This plate is the height reference in a wafer-levelling fixture, and wafers may lie on it. In mm from its top face, front edge and centreline:
- Platform bars beneath, 4 wide, ends z−16: outer flanks x±97 to y16, 30° inward to ±62, on to y184, open y85.1–118.1.
- Side walls stand on x±104.5–112.5, y0–102.5, z−0.5; M3 from below at (±108.5,6.5/70).
- Front guard: M3 x0/±64.5, z−3.8.
- Rear posts against x±58: M3 y192.5/204.5, 3 mm dowels y198.5, z−3.25.
- Crossbar beneath, y101.6: M2 x±28, 3 mm dowels x±45.
- Three targets, head Ø9×2, shank Ø5.9×4.3, tops flush, 90 from (0,101.6) at 90°/210°/330°.
- A 3.175 pin passes (0,101.6), (0,164.5), (±55,84.5).
- 12.7 sight hole (0,11.5).
- Flat within 0.05; isopropanol wipes; 50 N handling; 40 a year.

Flatness comes first, so I mill stress-free tooling plate on both sides, lap it and plate it with nickel, which gives wafers a hard, clean face. The platform bars are cut from the same piece; a screwed-on bar would add a joint to the height.

The plate proper is 6.5 mm thick. The M2 holes for the crossbar are drilled 5.3 mm deep and leave 1.2 mm under the face. The M3 threads in the edges keep at least 1.2 mm above and below.

Ledges 0.5 mm deep take the side walls, and their steps place them sideways. The wall screws sink into 3.2 mm counterbores, deep enough for a 3 mm head. Each target gets a 9.5 mm seat, 2 mm deep, over a 6 mm through hole, which passes the sloping bar by 0.8 mm.

Behind the walls the outline tapers to a 116 mm tail between the posts. Check holes are reamed to 3.2 mm.

The part in FreeCAD (millimetres):

```python
"""Reference plate. z = 0 is the reference face, y = 0 the front edge."""

import FreeCAD as App
import Part
from FreeCAD import Vector
from math import radians, tan

PITCH = {2: 0.4, 3: 0.5, 4: 0.7}
TAP_DRILL = {d: d - pitch for d, pitch in PITCH.items()}
CLEAR = {2: 2.4, 3: 3.4, 4: 4.5}
CBORE = {2: 4.4, 3: 6, 4: 8}
M3_DEPTHS = (8, 10.5)
DOWEL_D = 3
DOWEL_DEPTH = 4.5
PRESS = 0.01
REAM_STOCK, REAM_SHORT = 0.2, 0.5  # the drill before a reamer is so much smaller and deeper
WAFER_Y = 101.6  # wafer axis and crossbar, from the plates' front edge
RAIL_W, RAIL_H, RAIL_ANGLE, RAIL_R = 4, 9.5, 30, 5.5
RAIL_FRONT_X, RAIL_REAR_X = 97, 62  # outer flanks
RAIL_KNEE_Y, RAIL_GAP = 16, 33
CROSSBAR_SCREW_X = 28
CROSSBAR_DOWEL_X = 45
CROSSBAR_DOWEL_DEPTH = 4
M2_DEPTHS = (4.6, 5.3)
TAIL_X, TAIL_Y, TAIL_R, DEPTH = RAIL_REAR_X - RAIL_W, 184, 3.2, 208  # the plates' narrow end, between the rear posts
REF_X = 112.5
REF_T = 6.5
LEDGE = 0.5
REF_KNEE_Y, REF_KNEE_R = 115, 12  # where the taper begins, behind the side plates
REF_Z = RAIL_H + REF_T
SIGHT_D, SIGHT_Y = 12.7, 11.5
CHECK_D, CHECK_HOLES = 3.2, [(0, WAFER_Y), (0, 164.5), (-55, 84.5), (55, 84.5)]
SPOT_R = 90
TARGET_H = 2
TARGET_SEAT_D = 9.5
TARGET_HOLE_D = 6
REF_CBORE_DEPTH = 3.2
SIDE_L = 102.5
SIDE_LOW_X = 104.5
SIDE_FOOT_SCREWS = [(108.5, 6.5), (108.5, 70)]
BAR_SCREWS = [(64.5 * i, 12.2) for i in (-1, 0, 1)]
POST_DOWEL_Y, POST_SCREW_PITCH = 198.5, 12
POST_SCREWS = [(POST_DOWEL_Y + s * POST_SCREW_PITCH / 2, z) for z in (REF_Z - REF_T / 2, 104, 162) for s in (-1, 1)]
HEAD_ANGLE = {"gold": 210, "blue": 330, "red": 90}
WAFER_AXIS = App.Placement(Vector(0, WAFER_Y, 0), App.Rotation())
STATION = {colour: WAFER_AXIS * App.Placement(Vector(0, 0, 0), App.Rotation(Vector(0, 0, 1), angle))
           * App.Placement(Vector(SPOT_R, 0, 0), App.Rotation()) for colour, angle in HEAD_ANGLE.items()}
SPOTS = [place.Base for place in STATION.values()]
CROSSBAR_SCREWS = [(s * CROSSBAR_SCREW_X, WAFER_Y) for s in (-1, 1)]
CROSSBAR_DOWELS = [(s * CROSSBAR_DOWEL_X, WAFER_Y) for s in (-1, 1)]
UP = Vector(0, 0, 1)
DOWN = Vector(0, 0, -1)
FRONT = Vector(0, -1, 0)
REF_EDGE_THREADS = [([Vector(x, 0, z - REF_Z) for x, z in BAR_SCREWS], FRONT),
                    *[([Vector(s * TAIL_X, y, z - REF_Z) for y, z in POST_SCREWS[:2]], Vector(s, 0, 0)) for s in (-1, 1)]]
REF_EDGE_DOWELS = [([Vector(s * TAIL_X, POST_DOWEL_Y, -REF_T / 2)], Vector(s, 0, 0)) for s in (-1, 1)]


def both(points):
    """The points and their mirror images in x."""
    return [(s * x, v) for s in (-1, 1) for x, v in points]


def level(points, z):
    return [Vector(x, y, z) for x, y in points]


def holes(points, way, d, depth):
    """Cylinders that sink into the face that looks toward way."""
    return [Part.makeCylinder(d / 2, depth, p, way * -1) for p in points]


def counterbored_holes(points, way, d, cbore_d, cbore_depth):
    return holes(points, way, d, REF_Z) + holes(points, way, cbore_d, cbore_depth)


def blind_holes(points, way, d, depth, drill_d, drill_depth):
    """Tapped or reamed holes in the face that looks toward way, with the drilled hole beyond."""
    return holes(points, way, d, depth) + holes(points, way, drill_d, drill_depth)


def tapped_holes(points, way, depths=M3_DEPTHS, d=3):
    return blind_holes(points, way, d, depths[0], TAP_DRILL[d], depths[1])


def dowel_seats(points, way, depth, fit=-PRESS):
    return blind_holes(points, way, DOWEL_D + fit, depth, DOWEL_D - REAM_STOCK, depth + REAM_SHORT)


def edge_holes(threads, dowels):
    tools = []
    for points, way in threads:
        tools += tapped_holes(points, way)
    for points, way in dowels:
        tools += holes(points, way, DOWEL_D - PRESS, DOWEL_DEPTH)
    return tools


def crossbar_holes(z, way):
    return (tapped_holes(level(CROSSBAR_SCREWS, z), way, M2_DEPTHS, 2)
            + dowel_seats(level(CROSSBAR_DOWELS, z), way, CROSSBAR_DOWEL_DEPTH))


def prism(points, height):
    """The outline, from z = -height up to the reference face."""
    corners = level(points, -height)
    return Part.Face(Part.makePolygon(corners + corners[:1])).extrude(Vector(0, 0, height))


def upright_edges(solid):
    return [e for e in solid.Edges if abs(e.Vertexes[0].Z - e.Vertexes[-1].Z) > 1]


def rails():
    bend_y = RAIL_KNEE_Y + (RAIL_FRONT_X - RAIL_REAR_X) / tan(radians(RAIL_ANGLE))
    mitre, end_y = RAIL_W * tan(radians(RAIL_ANGLE / 2)), WAFER_Y - RAIL_GAP / 2
    front = prism([(RAIL_FRONT_X, 0), (RAIL_FRONT_X, RAIL_KNEE_Y), (RAIL_REAR_X, bend_y), (RAIL_REAR_X, end_y), (TAIL_X, end_y),
                   (TAIL_X, bend_y - mitre), (RAIL_FRONT_X - RAIL_W, RAIL_KNEE_Y - mitre), (RAIL_FRONT_X - RAIL_W, 0)], REF_Z)
    front = front.makeFillet(RAIL_R, [e for e in upright_edges(front) if 1 < e.CenterOfMass.y < end_y - 1])
    rear = Part.makeBox(RAIL_W, TAIL_Y - end_y - RAIL_GAP, REF_Z, Vector(TAIL_X, end_y + RAIL_GAP, -REF_Z))
    return [front, rear] + [rail.mirror(Vector(0, 0, 0), Vector(1, 0, 0)) for rail in (front, rear)]


def reference_body():
    half = [(REF_X, 0), (REF_X, SIDE_L), (SIDE_LOW_X, SIDE_L), (SIDE_LOW_X, REF_KNEE_Y), (RAIL_REAR_X, TAIL_Y), (TAIL_X, TAIL_Y), (TAIL_X, DEPTH)]
    body = prism(half + [(-x, y) for x, y in reversed(half)], REF_T)
    inner = [e for e in upright_edges(body)
             if (round(abs(e.CenterOfMass.x), 3), round(e.CenterOfMass.y, 3)) in [(SIDE_LOW_X, SIDE_L), (TAIL_X, TAIL_Y)]]
    body = body.makeFillet(TAIL_R, inner)
    knees = [e for e in upright_edges(body) if REF_KNEE_Y - 1 < e.CenterOfMass.y < REF_KNEE_Y + 1]
    return body.makeFillet(REF_KNEE_R, knees)


plate = reference_body().multiFuse(rails()).removeSplitter()

# ledges that register the side plates
ledge_w = 2 * (REF_X - SIDE_LOW_X)
for x in (-REF_X, REF_X):
    plate = plate.cut(Part.makeBox(ledge_w, DEPTH, LEDGE, Vector(x - ledge_w / 2, 0, -LEDGE)))
plate = plate.removeSplitter()

tools = holes([Vector(0, SIGHT_Y, 0)], UP, SIGHT_D, REF_Z)
tools += holes(level(CHECK_HOLES, 0), UP, CHECK_D, REF_Z)
tools += counterbored_holes(SPOTS, UP, TARGET_HOLE_D, TARGET_SEAT_D, TARGET_H)
tools += counterbored_holes(level(both(SIDE_FOOT_SCREWS), -REF_T), DOWN, CLEAR[3], CBORE[3], REF_CBORE_DEPTH)
tools += crossbar_holes(-REF_T, DOWN)
tools += edge_holes(REF_EDGE_THREADS, REF_EDGE_DOWELS)
for tool in tools:
    plate = plate.cut(tool)

result = plate.removeSplitter()
Part.show(result)
```
